- Closes the cable entry of an outdoor solar connector by squeezing a ring of plastic fingers onto the cable. Turned by hand, then by spanner to 3 N m.
- Datum: the connector's flange, 18.8 mm across, which stops the nut's mouth. Distances run back from it.
- Thread on the connector: M15 × 1.5, from 3.9 to 11.
- Two springy pawls on the connector, between 0.5 and 2.7, tips at 8.15 mm radius. They must lock the nut in small steps, also when thick cable stops it 1.9 mm short.
- Fingers: tips at 19.7, 12.3 mm across, corners rounded 0.4. Press them in by 1.5 mm a side at full travel; leave them free with the nut 3.7 mm back. Thick cable spreads them to 13.2, and their root ring is 13.1 across.
- Cable: up to 9 mm.
- Outdoors, -40 to +90 °C, flame class V-0.
- 2,000,000 a year.

Everything inside narrows from the mouth to the cable hole, so one unscrewing core can form thread and cone, with a fixed sleeve for the ratchet. The nut is injection moulded in PA6 V0.

The thread runs from 2.8 to 12 mm behind the mouth. A 13.3 mm bore behind it clears the root ring and the spread fingers. Then a cone at 40° to the axis closes to the 9.2 mm hole. It meets the fingertips 1.9 mm before the flange and has them 1.5 mm in at the stop.

The mouth is 16.7 mm wide with twelve teeth reaching in to 15.5 mm. They overlap the pawls by 0.4 mm and lock every 30°. The teeth are as long as the mouth is deep, 2.8 mm, so they still catch when thick cable stops the nut early.

Twelve flutes, 0.7 mm deep, give grip. They run out at the rounded end, so the cavity pulls straight off, and leave over 1 mm of wall outside the thread.

The model, in CadQuery:

```python
"""Cap nut."""

from math import radians, tan
import cadquery as cq

BODY_D = 18.8
DRAFT, LEAN, LEAD, BLEND = 0.6, 0.1, 0.3, 0.4  # draft in degrees, lean of a shoulder, lead-in, root radius
SLOPE = tan(radians(DRAFT))
THREAD_D = 15
PITCH = 1.5
CABLE_D = 9.2
NUT_L = 20
NUT_R = 4.2
GRIP_DRAFT = 0.8
FLUTES, FLUTE_FROM, FLUTE_R, FLUTE_END_R, FLUTE_DEPTH = 12, 5.2, 4.7, 0.8, 0.7
NUT_MOUTH_D, NUT_MOUTH_L = 16.7, 2.8
RATCHET, RATCHET_D, RATCHET_LAND, RATCHET_RAMP = 12, 15.5, 0.4, 1.2  # teeth in the mouth
NUT_THREAD_L, NUT_BORE_D, CONE_END, CONE_ANGLE = 12, 13.3, 19.4, 40

X_AXIS = (0, 0, 0), (1, 0, 0)


def half_section(*corners):
    """The outline between the axis and a line of (x, radius) corners, to be revolved."""
    return cq.Workplane("XY").polyline([(corners[0][0], 0), *corners, (corners[-1][0], 0)]).close()


def nut_room():
    """Mouth with its ratchet, thread, room for the fingers to spread over a thick cable, and the cone that closes them."""
    thread_r, bore_r, hole_r, mouth_r = THREAD_D / 2, NUT_BORE_D / 2, CABLE_D / 2, NUT_MOUTH_D / 2
    cone_from = (bore_r - hole_r) / tan(radians(CONE_ANGLE)) - CONE_END
    tooth = [(RATCHET_D / 2, 0), (BODY_D / 2, 0), (mouth_r, RATCHET_LAND + RATCHET_RAMP), (RATCHET_D / 2, RATCHET_LAND)]
    outline = (
        cq.Sketch()
        .circle(mouth_r)
        .push([cq.Location((0, 0, 0), (0, 0, 1), 360 * k / RATCHET) for k in range(RATCHET)])
        .polygon([*tooth, tooth[0]], mode="s")
        .reset()
        .wires()
        .val()
    )
    inner = outline.offset2D(-NUT_MOUTH_L * SLOPE, "intersection")[0].moved(cq.Location((0, 0, -NUT_MOUTH_L)))
    mouth = cq.Solid.makeLoft([outline, inner]).moved(cq.Plane.named("YZ").location)
    return (
        half_section((0, RATCHET_D / 2 + LEAD), (-LEAD, thread_r), (-NUT_THREAD_L, thread_r), (-NUT_THREAD_L - PITCH / 2, bore_r),
                     (cone_from, bore_r - LEAN / 2), (-CONE_END, hole_r))
        .revolve(360, *X_AXIS)
        .edges(cq.selectors.NearestToPointSelector((-NUT_THREAD_L, 0, 0)))
        .fillet(BLEND)
        .union(cq.Workplane(obj=mouth))
    )


grip_r, hole_r = BODY_D / 2 - FLUTE_FROM * SLOPE, CABLE_D / 2
end_r = grip_r - (NUT_L - FLUTE_FROM) * tan(radians(GRIP_DRAFT))
nut = (
    half_section((0, BODY_D / 2), (-FLUTE_FROM, grip_r), (-NUT_L, end_r))
    .revolve(360, *X_AXIS)
    .faces("<X")
    .edges()
    .fillet(NUT_R)
)
flute = (
    cq.Workplane("YZ", origin=(-NUT_L, 0, 0))
    .circle(FLUTE_R)
    .extrude(NUT_L - FLUTE_FROM - LEAN, taper=GRIP_DRAFT)
    .faces(">X")
    .edges()
    .fillet(FLUTE_END_R)
    .translate((0, 0, end_r - FLUTE_DEPTH + FLUTE_R))
)
for k in range(FLUTES):
    nut = nut.cut(flute.rotate(*X_AXIS, 360 * (k + 0.5) / FLUTES))
nut = nut.cut(nut_room())
# Cable hole, with a lead-in
nut = nut.cut(half_section((-NUT_L, hole_r + LEAN), (LEAD - NUT_L, hole_r), (0, hole_r)).revolve(360, *X_AXIS))

result = nut
```
